The pressure of a gas regulator is set by a steel screw that runs through the top of a zinc die casting. The zinc shouldn't carry the screw's thread itself; this part does. Datum: the casting's inner ceiling; outward is positive.

- The casting has a plain 12 mm hole, 10 mm long, open at both ends. Inside, the ceiling is flat over 24 mm.
- The screw is M8 x 1.25. A spring pushes it outward with up to 448 N, and people turn it for years.
- The screw has a 12 mm collar inside, which must come to rest flat against this part when the screw is backed out. Its thread is full only from 1.25 mm beyond the collar.
- At the other end of travel, a steel hub 12.5 mm across comes down on this part, level with the casting's outer face. A hard hand gives 3 N m.
- It must neither turn nor come out.

Brass runs well against a steel screw and turns quickly from bar, so the bush is free-cutting brass.

It goes in from inside, because the spring pushes outward. A flange 16 mm across and 1.5 mm thick then bears on the ceiling at 448 N / 88 mm² = 5 MPa, and the press fit carries none of that load. The body is knurled to 12.05 mm for the 12 mm hole, which keeps the bush from turning with the screw. Its outer end is chamfered to lead it in.

At 11.5 mm long it ends level with the casting, where the hub comes to rest on it.

The first 2 mm of the bore are opened to 8.5 mm. The screw's unfinished thread goes in there, so the collar can lie flat on the flange. That leaves 9.5 mm of M8 thread, more than seven turns.

CAD program (CadQuery, mm):

```python
"""Bonnet bush. Knurled, so that it can't turn with the screw.

z = 0 at the flange's inner face and runs outward; the casting's ceiling is at z = 1.5.
"""

import cadquery as cq

SCREW_THREAD = (8, 1.25)
TIGHT = 0.05  # knurled press fits
BUSH_D, BUSH_L, BUSH_FLANGE, BUSH_MOUTH = 12, 11.5, (16, 1.5), (8.5, 2)

(flange_d, flange_t), (mouth_d, mouth_l), d = BUSH_FLANGE, BUSH_MOUTH, BUSH_D + TIGHT
bore_d = SCREW_THREAD[0]

bush = (
    cq.Workplane("XZ")
    .moveTo(mouth_d / 2, 0)
    .lineTo(flange_d / 2, 0)
    .lineTo(flange_d / 2, flange_t)
    .lineTo(d / 2, flange_t)
    .lineTo(d / 2, BUSH_L - 1)
    .lineTo((d - 0.6) / 2, BUSH_L)
    .lineTo(bore_d / 2, BUSH_L)
    .lineTo(bore_d / 2, mouth_l)
    .lineTo(mouth_d / 2, mouth_l)
    .close()
    .revolve(360, (0, 0), (0, 1))
)

result = bush
```
